When a hoist is reeved, the tip of its greased 8.3 mm steel wire rope must leave the sheave's vee groove and enter a guide tube, and this part leads it across, at 8 m/min. From the sheave's axis (x right, y up), the rope runs at radius 80 and leaves at 60°, up and to the left; the groove's root is at radius 71 and 4.7 mm wide, its flanks open at 24°, and the tube, 15 mm outside, starts 50 mm along the leaving line. The part is held by two M6 threads at (−40,88) and (−58,80) in a flat seat 2 mm behind the groove's middle plane, in a pocket x −70 to 20, y 40 to 100; 24 are needed a year.

The finger has to stand inside a groove only 4.7 mm wide at its root, and steel wire ends scrape along it. A 4 mm plate of 450 HB wear steel fits and resists the scraping without heat treatment. Lying in its seat, it is centred on the groove.

I laser-cut the outline. Its inner edge is an arc of radius 72, 1 mm over the root, where the vee is 5.1 mm wide and leaves 0.5 mm on each side.

The tip starts 12 mm past the point where the rope leaves, and its top lies 2.9 mm under a taut rope. From there a ramp rises 2 mm toward the tube, so a drooping rope end is lifted into the mouth while a taut new rope passes without touching. The ramp stops 3 mm short of the tube.

The screws alone don't hold these gaps. Their 6.6 mm holes have 0.3 mm of play all round and are 19.7 mm apart, so the tip, 76 mm away, can swing 2.3 mm up or down: the finger would scrape the root, or the ramp the taut rope. So the fitter lays a 1 mm strip on the groove's root, and presses the tip down on it while tightening the screws; the strip is then drawn out. With the tip held there, the holes' play can shift the ramp's upper end by only 0.15 mm and the arc's far end by 0.3 mm, so about 0.7 mm stays free both under a taut rope and over the root.

Tumbling takes the burrs off, and phosphate holds the grease.

CAD program (build123d, mm):

```python
"""Rope stripper. Its finger reaches under the rope in the vee, and lifts a tip into the guide."""

from build123d import *

CLEAR = {3: 3.4, 4: 4.5, 5: 5.5, 6: 6.6, 8: 9, 12: 13.5}  # clearance holes
ROPE_R = 80
EXIT_ANGLE = 60
GUIDE_D = 15
GUIDE_MOUTH = 50
STRIPPER_T, STRIPPER_R, STRIPPER_TIP, STRIPPER_RAMP = 4, 72, 12, 75
STRIPPER_BACK = [(-24, 96), (-66, 96), (-66, 68), (-30, 55)]
STRIPPER_SCREWS = [(-40, 88), (-58, 80)]
CUT = Mode.SUBTRACT


def holes(d, places):
    """Round holes in a sketch."""
    with Locations(*places):
        Circle(d / 2, mode=CUT)


def plan(place):
    return tuple(place.position)[:2]


def on_exit(along, out):
    """A point so far along the rope from where it leaves the sheave, and so far out from the sheave's axis."""
    return plan(Rot(Z=EXIT_ANGLE - 90) * Pos(-along, out))


step, under_guide = GUIDE_MOUTH - 3, ROPE_R - GUIDE_D / 2 - 1.5
with BuildPart() as stripper:
    with BuildSketch() as outline:
        Polygon(on_exit(STRIPPER_TIP, STRIPPER_R - 6), on_exit(STRIPPER_TIP, STRIPPER_R + 1), on_exit(step, STRIPPER_RAMP), on_exit(step, under_guide), *STRIPPER_BACK, align=None)
        Circle(STRIPPER_R, mode=CUT)
        fillet(outline.vertices().group_by(Axis.X)[0], 6)
        holes(CLEAR[6], STRIPPER_SCREWS)  # tightened with the tip pressed on a 1 mm strip in the groove
    extrude(amount=STRIPPER_T)

result = stripper.part
```
